The nose of a battery truck holds the charger. Its floor is also wanted as ballast, because the truck reaches out sideways with a heavy load.

Measured from the floor's front corner on the plain side:
- It closes a bay 240 mm wide and 430 mm long between four upright steel plates, and joins them.
- The charger (3.2 kg) stands on it, held by M5 screws at (38, 213) and (202, 397) mm. An M5 earth screw goes in at (130, 150) mm.
- Mass: at least 80 kg.
- The charger's seat may lie at most 130 mm above the underside, so that the leads keep their room.
- Splashes of oil and water come from below and must not get in through the screw holes.
- 12 a year.

At 240 x 430 mm, 80 kg of steel needs a thickness of about 99 mm. I use 110 mm plate: 240 × 430 × 110 mm × 7.85 g/cm³ = 89 kg. The charger's seat then lies 20 mm under its limit. One block does the work of a floor and a separate weight, and needs no bolts to hold ballast.

It is flame-cut from S355, which can be welded to the plates around it, but not cold: so thick a block chills the seams, and they may crack. It is preheated to about 120 °C along the seams. At this thickness a plain rectangle is the sensible outline, and the bay asks for nothing else.

The three M5 threads are blind, 10 mm deep, so nothing can come up through them. They are drilled in a jig before welding, while the block can still be laid flat on a machine.

CAD program (FreeCAD, mm):

```python
"""Nose floor, in the truck's x and y: the brief's corner lies at (20, -1690). z = 0 is the middle of the thickness; the charger stands on the upper face, z = 55."""

import math
import FreeCAD as App
import Part
from FreeCAD import Vector

ENDS = (-1, 1)  # front, rear
Z = Vector(0, 0, 1)
PITCH = {3: 0.5, 4: 0.7, 5: 0.8, 6: 1, 8: 1.25, 10: 1.5, 12: 1.75, 16: 2, 20: 2.5}  # ISO 261
HALF = 1260
SIDE, WALL = 20, 25
NOSE_X = 280
NOSE_Y = -1715
NOSE_FLOOR = 110
EARTH_AT = (150, -1540)
CHARGER_AT, CHARGER = (140, -1385), (180, 200, 85)


def tapped(d, depth, way, *mouths):
    """Blind threads, drilled two pitches deeper to a point of 118 degrees."""
    core, deep = (d - PITCH[d]) / 2, depth + 2 * PITCH[d]
    holes = []
    for mouth in mouths:
        at = Vector(*mouth)
        thread = Part.makeCylinder(d / 2, depth, at, way)
        drill = Part.makeCylinder(core, deep - depth, at + way * depth, way)
        point = Part.makeCone(core, 0, core / math.tan(math.radians(59)), at + way * deep, way)
        holes.append(thread.multiFuse([drill, point]))
    return holes


def plus(a, b):
    return (a[0] + b[0], a[1] + b[1])


def feet(size):
    """The two screw holes of a unit on its base plate."""
    return [(s * (size[0] / 2 - 8), s * (size[1] / 2 - 8)) for s in ENDS]


plate = Part.makeBox(
    NOSE_X - 2 * SIDE,
    -HALF - (NOSE_Y + WALL),
    NOSE_FLOOR,
    Vector(SIDE, NOSE_Y + WALL, -NOSE_FLOOR / 2),
)
for hole in tapped(5, 10, -Z, *[(*plus(CHARGER_AT, foot), NOSE_FLOOR / 2) for foot in feet(CHARGER)], (*EARTH_AT, NOSE_FLOOR / 2)):
    plate = plate.cut(hole)

result = plate
Part.show(result)
```
